The rear panel closes the sound box of a 12-string acoustic guitar; 6,000 are needed a year.

Datum: centre line at the tail end, in mm.
- The outline must match the rim. Its corners, joined by straight lines and then rounded, are (±65, 0) R250, (±195, 36) R120, (±190, 183) R195, (±113, 317) R50, (±141, 374) R95, (±160, 460) R68 and (±63, 480) R260.
- It is glued to a rim 8.5 wide, and to two blocks 60 wide that reach 22 in from the tail and 35 in from the neck end.
- Four cross braces are glued inside at 108, 215, 322 and 410.
- String tension pulls it lengthwise with about 250 N at the waist, which is 239 wide.
- It rests against the player's body, in rooms that fall to 30% humidity.
- Mass: 350 g at most.

Mass decides the thickness. The outline encloses about 0.146 m², so 3 mm of maple at 700 kg/m³ weighs about 300 g, while 4 mm would weigh about 400 g and miss the limit. Strength is no issue: 250 N over 239 x 3 mm is 0.35 MPa.

The panel is flat, from two solid boards edge-glued down the middle. Flat stock needs no pressing form, and the braces can have straight glue faces. The boards are braced while dry, so that later they mostly swell; shrinkage across a braced panel is what opens cracks.

It is routed 3 mm oversize and trimmed flush once the box is closed, so small errors in the bent rim do not show. The outer edge is then rounded to 2 mm where it touches the player. That leaves 1 mm of square edge above the glue line. Lacquer seals the outside.

The model, in CadQuery:

```python
"""Back."""

import cadquery as cq

BODY_L = 480
RIM = [(65, 0, 250), (195, 36, 120), (190, 183, 195), (113, 317, 50), (141, 374, 95), (160, 460, 68), (63, BODY_L, 260)]  # x, y, radius
PANEL_T = 3
EDGE_R = 2


def both_sides(points):
    return [*points, *((-x, y) for x, y in reversed(points))]


def outline():
    """The body's outline."""
    corners = both_sides([c[:2] for c in RIM])
    radii = [c[2] for c in RIM + RIM[::-1]]
    sketch = cq.Sketch().polygon([*corners, corners[0]])
    for (x, y), radius in zip(corners, radii):
        corner = cq.selectors.NearestToPointSelector((x, y, 0))
        sketch = sketch.reset().vertices(corner).fillet(radius)
    return sketch.reset()


result = (
    cq.Workplane("XY")
    .placeSketch(outline())
    .extrude(-PANEL_T)
    .faces(">Z")
    .edges()
    .fillet(EDGE_R)
)
```
